Inside each 15 m lifting fork of a truck loader, a flat air hose needs a bed to push against. The fork is an open-topped steel channel, 100 mm wide inside, welded from 2.5 m pieces.

The hose lies 104 mm wide when empty, so it overlaps the channel's wall tops and must find no step or sharp edge there. Rollers turn inside the channel with their tops 12 mm below the wall tops. Cross bolts, M8 every 500 mm, will pass right under your part and pull the walls inward; it has to keep them apart.

At full lift the hose bears on a strip 31 mm wide with 5.5 N per mm of length, or 9.3 at the regulator's limit. There are four forks in a dock and six docks a year.

Flat bar 100 x 4 mm in S235 fills the channel from wall to wall, so it also acts as the spacer when the cross bolts are tightened. Its top lies level with the wall tops, and the welds are dressed flush, since the hose crosses that joint.

Carried at its edges, the bar sees 9.3 x (100 / 4 - 31 / 8) = 196 N mm per mm at the regulator's limit, which is 74 MPa in 4 mm. In normal lifting it is 44. At 4 mm thick the bar stays 8 mm clear of the rollers.

I saw it to 5,000 mm. Three pieces make a fork, and each runs unbroken across one joint of the channel. It has no holes, because the bolts pass below. Paint protects it.

The model, in CadQuery:

```python
"""Hose tray."""

import cadquery as cq

FORK_SECTION = 2500
FORK_T = 4
CHANNEL_W = 108

# stitch-welded between the cross bolts and dressed flush
result = cq.Workplane("XY").rect(CHANNEL_W - 2 * FORK_T, 4).extrude(2 * FORK_SECTION)
```
